- Job: close the opening in a robot's floor through which two drive motors hang, against mud, water and thrown stones.
- Datum: ground level, and the robot's middle plane across its length.
- Floor: 3 mm 5052 aluminium sheet, underside 152 mm up. From 175 mm off the middle it slopes down at 45 degrees.
- Opening: 172 mm wide, from 128 mm off the middle to the point on the slope 196 mm off and 131 mm up.
- Motors: two, side by side, lowest point 135 mm up, ends 132 mm off the middle, 144 mm wide over both.
- Keep everything at least 120 mm above ground, bar a drain valve's lip.
- Trapped water must leave through an umbrella valve made for an 8 mm hole in 2 mm sheet.
- No grounding load is asked for.
- 200 a year.

The guard has to wrap two motors that hang below the floor and lose as little ground clearance as it can. A shallow pan does this: 180 mm wide, 21 mm deep, its underside at 131 mm. Its inside face is then 2.1 mm below the motors.

It is 1.9 mm 5052 sheet, laser-cut with three flanges folded up, and welded to the floor, which is the same alloy. At 200 a year a drawing die for a seamless pan wouldn't pay. The flanges stop short of each other at the two corners so that they can be folded, and the corners are then welded shut.

The fourth side has no wall, because the floor's slope closes it. The side flanges and their bends are trimmed at 45 degrees to follow that slope, and the bottom runs on 3 mm past them as a tongue to meet it. If only the flat of the flanges were trimmed and the bends cut off square, the bends would end 6 mm short of the slope and leave a notch 5 mm wide on each side of the tongue. Trimmed with the flanges, they end 3.1 mm short of it at the underside and 1.2 mm at the inside face. The weld along the slope must fill these two gaps too, or mud and water get in there. The weld beads, here and at the corners, aren't drawn in the model below. The walls land about 2 mm outside the opening's edges. An 8 mm hole in the bottom takes the drain valve.

The part in CadQuery (millimetres):

```python
"""Motor guard. The pan under a pair of motors; its open end meets the floor's ramp, and its corners are welded shut. The beads aren't drawn.
x = 0 is the outside of its end wall, 124 mm off the robot's middle, and x runs away from the middle. z = 0 is its underside, 131 mm above ground."""

import cadquery as cq

THIN = 1.9
BEND_R = 2
FLOOR_Z = 152
KEEL_X = 124
GUARD_Y, GUARD_Z, GUARD_END, GUARD_TONGUE, WELD_GAP = 90, 131, 190, 6, 0.3
DRAIN_D = 8
GUARD_DRAIN_X = 160
BASE = (False, True, False)

length, depth, corner = GUARD_END - KEEL_X, FLOOR_Z - GUARD_Z, BEND_R + THIN + 1
foot = BEND_R  # the slope's trim starts here, just above the tongue
end = length + corner - foot  # the side bends run on beside the tongue, and leave only a gap for the weld

sides_inside = (
    cq.Workplane("XY", origin=(corner, 0, THIN))
    .box(end - corner, 2 * (GUARD_Y - THIN), depth - THIN, centered=BASE)
    .edges("|X and <Z").fillet(BEND_R)
)
sides = (
    cq.Workplane("XY", origin=(corner, 0, 0))
    .box(end - corner, 2 * GUARD_Y, depth, centered=BASE)
    .edges("|X and <Z").fillet(BEND_R + THIN)
    .cut(sides_inside)
)

end_wall_inside = (
    cq.Workplane("XY", origin=(THIN, 0, THIN))
    .box(length + GUARD_TONGUE - THIN, 2 * (GUARD_Y - corner), depth - THIN, centered=BASE)
    .edges("|Y and <X and <Z").fillet(BEND_R)
)
end_wall = (
    cq.Workplane("XY")
    .box(length + GUARD_TONGUE, 2 * (GUARD_Y - corner), depth, centered=BASE)
    .edges("|Y and <X and <Z").fillet(BEND_R + THIN)
    .cut(end_wall_inside)
)

end_flap = cq.Workplane("XY", origin=(0, 0, corner)).box(
    THIN, 2 * (GUARD_Y - THIN - WELD_GAP), depth - corner, centered=BASE
)
side_flaps = (
    cq.Workplane("XY", origin=(0, 0, corner))
    .pushPoints([(THIN + WELD_GAP, side * (GUARD_Y - THIN / 2)) for side in (-1, 1)])
    .box(corner, THIN, depth - corner, centered=BASE)
)
slope = (
    cq.Workplane("XZ")
    .polyline([(end, foot), (end, depth), (end - depth + foot, depth)])
    .close()
    .extrude(GUARD_Y, both=True)
)
drain = cq.Workplane("XY", origin=(GUARD_DRAIN_X - KEEL_X, 0, 0)).circle(DRAIN_D / 2).extrude(THIN)

result = sides.union(end_wall).union(end_flap).union(side_flaps).cut(slope).cut(drain)
```
